Behind a robot's tool face, this part joins tool to arm and bends measurably under a welder's guiding hand, with four strain gauges of 8 × 5 mm bonded on. Its rim bolts to a flat seat between 50 and 72 mm diameter, in a 72 mm bore, by eight M4 screws on a 58 mm circle, the first at 22.5°; four M3 studs of a circuit board stand on the same circle at 45°, 135° and so on. Its middle carries the tool by a 7.8 mm pilot, four M5 cap screws on an 18 mm circle at 45° and two 4 mm pins on that circle at 0° and 180°. A stalled wrist can load it with 54 N m in any direction; 4,000 are needed a year.

Hub and rim must be stiff and what lies between them soft, so that the strain gathers where the gauges are. I take a 6 mm disc and cut four windows, which leave a cross of four spokes, 6 mm wide and 11.5 mm long. The hub is 27 mm across, just enough for the M5 heads, which reach 26.5 mm.

At 54 N m two opposite spokes take 54 / 0.0385 = 1,400 N each. With half the spoke as lever that is 1,400 × 5.75 / 36 = 224 MPa. 7075-T6 yields at about 500 MPa; 6061 at 275 would leave too little. At 10 N m the same spokes strain by about 0.6 in a thousand, which gauges read well.

The disc is turned to 71.8 mm, which leaves 0.2 mm of play in the bore. The windows are milled with 2.5 mm corner radii. The pin holes are 4.02 mm, so the tool's pins locate the hub but still come out.

The model, in FreeCAD:

```python
"""Sensing element."""

import math
import FreeCAD as App
import Part
from FreeCAD import Vector

BEARING_FIT = 0.02
LEAD_IN = 0.5
CLEAR = {3: 3.4, 4: 4.5, 5: 5.5, 6: 6.6, 8: 8.5, 10: 11}
PLATE_ANGLES = (45, 135, 225, 315)
SENSOR_THICK = 6
SENSOR_D = 72
SENSOR_PLAY = 0.2
SENSOR_RING = 50
SENSOR_HUB = 27
SPOKE = 6
SENSOR_CIRCLE = 58
HUB_CIRCLE = 18
HUB_PILOT = 8
HUB_PIN = 4
SENSOR_ANGLES = tuple(22.5 + 45 * k for k in range(8))


def broken(points):
    """A closed outline in which a corner (r, z, c) is chamfered by c."""
    out = []
    for k, p in enumerate(points):
        if len(p) == 2 or not p[2]:
            out.append(p[:2])
            continue
        for q in (points[k - 1], points[(k + 1) % len(points)]):
            part = p[2] / math.dist(p[:2], q[:2])
            out.append((p[0] + (q[0] - p[0]) * part, p[1] + (q[1] - p[1]) * part))
    return out


def outline(points):
    corners = [Vector(r, 0, z) for r, z in broken(points)]
    return Part.Face(Part.makePolygon(corners + corners[:1]))


def around(shape, angles):
    return [shape.rotated(Vector(0, 0, 0), Vector(0, 0, 1), a) for a in angles]


SENSING_ELEMENT_PROFILE = [(HUB_PILOT / 2, 0, LEAD_IN), ((SENSOR_D - SENSOR_PLAY) / 2, 0, 0.6), ((SENSOR_D - SENSOR_PLAY) / 2, SENSOR_THICK, 0.3), (HUB_PILOT / 2, SENSOR_THICK)]


def sensor_windows():
    ring = Part.makeCylinder(SENSOR_RING / 2, SENSOR_THICK).cut(Part.makeCylinder(SENSOR_HUB / 2, SENSOR_THICK))
    quarter = Part.makeBox(SENSOR_D / 2, SENSOR_D / 2, SENSOR_THICK, Vector(SPOKE / 2, SPOKE / 2, 0))
    window = ring.common(quarter).Solids[0]
    upright = [e for e in window.Edges if abs(e.CenterOfMass.z - SENSOR_THICK / 2) < 1e-4]
    return around(window.makeFillet(2.5, upright), (0, 90, 180, 270))


part = outline(SENSING_ELEMENT_PROFILE).revolve(Vector(0, 0, 0), Vector(0, 0, 1), 360)
part = part.cut(sensor_windows())
holes = []
for circle, angles, d in ((SENSOR_CIRCLE, SENSOR_ANGLES, CLEAR[4]), (SENSOR_CIRCLE, PLATE_ANGLES, 3), (HUB_CIRCLE, PLATE_ANGLES, CLEAR[5]), (HUB_CIRCLE, (0, 180), HUB_PIN + BEARING_FIT)):
    holes += around(Part.makeCylinder(d / 2, SENSOR_THICK, Vector(circle / 2, 0, 0)), angles)

result = part.cut(holes)
Part.show(result)
```
